- Job: carries a frame rail of a 158 kg tracked mower above one of its track units. Two posts stand on each side.
- Datum: the post's centre on the top face of the foot plate below it.
- Above: the rail, a 40 mm square steel tube running fore and aft. Its underside is 102 mm up, and it spans from 25 mm inboard to 15 mm outboard.
- Beside it: the moving track starts 28 mm outboard, and the arm that lifts the cutter deck passes 27 mm inboard, and a screw head on it 20 mm inboard.
- Behind the rear post: a 6 mm rib of the drive motor's bracket, welded to the post's rear face from 5 to 85 mm up.
- Load: at worst the whole 1550 N stands on the track unit's rear roller, 65 mm behind the rear post; the front post is 375 mm ahead of that one. This puts 1820 N on the rear post, acting 88 mm outboard.
- Environment: mud, wet grass, hosing.
- Number: 1200 a year.

The post has to fill a fixed 102 mm height in a slot 55 mm wide between track and lifting arm, and resist sideways bending. That bending is 1820 × 0.088 = 160 N m.

I use 50 x 30 x 3 rectangular tube in S235. The 30 mm side lies across the machine. Centred on the datum, its outer face is flush with the rail's, which leaves 13 mm to the track, 12 mm to the arm and nearly 5 mm to its screw head. The 50 mm side runs along the rail and gives long weld seams there and on the foot plate.

In the weak direction the section modulus is about 3950 mm³, so the stress is about 45 MPa with the direct load. That leaves ample room for shocks.

Both ends are square saw cuts, so one stop on the saw makes all four posts alike. The post is welded at both ends, the rear one also to the motor bracket's rib, and painted with the frame.

CAD program (FreeCAD, mm):

```python
"""Post."""

import FreeCAD as App
import Part
from FreeCAD import Vector

RAIL = 40
RAIL_Z = 277
POST_LONG, POST_WIDE, POST_WALL, POST_CORNER = 50, 30, 3, 4  # the mower's motor brackets and front blade use this tube too
FOOT_T = 8
BEAM_TOP = 147
RAIL_LOW = RAIL_Z - RAIL / 2
POST_HIGH = RAIL_LOW - BEAM_TOP - FOOT_T


def rounded_bar(wide, high, corner, length):
    bar = Part.makeBox(wide, high, length, Vector(-wide / 2, -high / 2, 0))
    upright = [e for e in bar.Edges if e.BoundBox.ZLength > length / 2]
    return bar.makeFillet(corner, upright)


def tube(wide, high, wall, corner, length):
    outer = rounded_bar(wide, high, corner, length)
    inner = rounded_bar(wide - 2 * wall, high - 2 * wall, corner - wall, length)
    return outer.cut(inner)


high = POST_HIGH

post = tube(POST_LONG, POST_WIDE, POST_WALL, POST_CORNER, high)

result = post
Part.show(result)
```
